- Guides a buffered fibre, Ø0.9, and the injected epoxy through the back of an LC plug to the ferrule, and keeps glue off the spring.
- Zero is the rear face of the flange that holds the ferrule; distances run toward the cord.
- The flange has a spigot, Ø1.56 and 3.4 long, with a 0.95 hole.
- Around it lies a spring, Ø1.92 inside, up to 6.8.
- Then come a fixed bore of 2.05 or more up to 9.7, and a metal post bored 1.9 up to 18.7.
- Yarn and jacket begin at 18.7.
- Flange and ferrule move back by up to 1.0 at each mating, 1,000 times, and nothing may drag on them or push against the yarn.
- Needed: 200,000 a year.

This is a stock PTFE tube, 1.8 outside with a 0.15 wall, cut to 17.0. Epoxy hardly sticks to PTFE, and it slides easily on brass, so the ferrule stays free to move.

The 1.5 bore stretches 4 % over the 1.56 spigot and grips without glue. There the outside grows to about 1.85, which still passes through the 1.92 spring. Further back the tube has 0.05 all round in the post.

The length comes from the travel. At rest the tube ends 1.7 short of the yarn and jacket. With the ferrule fully back it is still 0.7 short, so it can't push on them. It nevertheless reaches 7.3 into the post, so a needle and the bare fibre entering from the rear find it at once.

CAD program (FreeCAD, mm):

```python
"""Lead-in tube."""

import FreeCAD as App
import Part
from FreeCAD import Vector

LEAD_IN_D, LEAD_IN_WALL, LEAD_IN_L = 1.8, 0.15, 17.0  # AWG 15 light wall, stretched over the spigot; it stays inside the post, clear of yarn and jacket, as the ferrule retreats

d = LEAD_IN_D
wall = LEAD_IN_WALL
length = LEAD_IN_L

result = Part.makeCylinder(d / 2, length).cut(Part.makeCylinder(d / 2 - wall, length))
Part.show(result)
```
